Three level beams of 90 mm square tube, 120° apart, meet over the middle of a machine frame, and a pair of these parts joins them, one on top and one below. From the hub's centre each beam has M10 threads at a radius of 165 and 231 mm, 22 mm to either side of its centre line, and one on that line at 198 mm; two beams end 135 mm from the centre and the third runs 15 mm past it. When the 700 kg frame is craned on slings at 45°, each beam pushes inward with 2.3 kN, and in use the joint must keep the beams from swinging sideways. Yearly need: 80.

The beams don't touch each other, so the plates carry everything between them. A three-armed star would do for the 2.3 kN push, but its arms could bend sideways in their own plane. A full triangle with cut-off tips braces each beam against the other two, and costs only sheet.

Each tip is 130 mm wide, 20 mm more than the tube on each side, and reaches 320 mm from the centre. The long edges lie about 216 mm from it. Fifteen 11 mm holes, five to a beam, repeat every 120°, so the plate fits above and below without a left or right hand.

It is laser-cut from 10 mm S235. The two plates lie 90 mm apart across the tube, so they also hold the beams level. Corners are rounded to 15 mm.

CAD program (build123d, mm):

```python
"""Hub plate."""

from build123d import *

CLEAR = {2: 2.4, 2.5: 2.9, 3: 3.4, 4: 4.5, 5: 5.5, 6: 6.6, 8: 9, 10: 11, 12: 13.5, 20: 22}


def pairs(points):
    """Each point and its mirror image across the x axis."""
    return [(x, side * y) for x, y in points for side in ((1, -1) if y else (1,))]


def corners(x, y):
    return pairs([(x, y), (-x, y)])


PLATE_T = 10
POST_TURN = 30  # two of the beams lie this many degrees below the x axis, and the third lies along +y
BOLT, GAUGE = 10, 22  # frame bolts, and their distance from a tube's centre line
FIVE = corners(33, GAUGE) + [(0, 0)]
HUB_AT = 198
HUB_REACH, HUB_TIP = 320, 130
HUB_FIVE = [(HUB_AT + x, y) for x, y in FIVE]


def machined(blank, cuts):
    """The blank with its machined features, one after the other."""
    with BuildPart() as piece:
        add(blank)
        for cut in cuts:
            add(cut.solids(), mode=Mode.SUBTRACT)
    return piece.part


def plate(outline, radius, thickness, holes, windows=(), cuts=()):
    """A laser-cut plate on z = 0. outline: corners; radius: one for all, or one each; holes: {diameter: points}."""
    with BuildPart() as piece:
        with BuildSketch() as flat:
            Polygon(*outline, align=None)
            for corner, r in zip(outline, radius if isinstance(radius, tuple) else [radius] * len(outline)):
                if r:
                    fillet(flat.vertices().sort_by_distance(corner)[0], r)
            for window in windows:
                shape = Face(Wire.make_polygon(window))
                add(shape.fillet_2d(2, shape.vertices()), mode=Mode.SUBTRACT)
            for d, points in holes.items():
                with Locations(*points):
                    Circle(d / 2, mode=Mode.SUBTRACT)
        extrude(amount=thickness, dir=(0, 0, 1))
    return machined(piece.part, cuts)


HUB_TURNS = (90, -POST_TURN, 180 + POST_TURN)


def turned_by(points, angle):
    return [tuple(Vector(p).rotate(Axis.Z, angle))[:2] for p in points]


HUB_HOLES = [p for turn in HUB_TURNS for p in turned_by(HUB_FIVE, turn)]

outline = [p for turn in sorted(HUB_TURNS) for p in turned_by([(HUB_REACH, -HUB_TIP / 2), (HUB_REACH, HUB_TIP / 2)], turn)]

result = plate(outline, 15, PLATE_T, {CLEAR[BOLT]: HUB_HOLES})
```
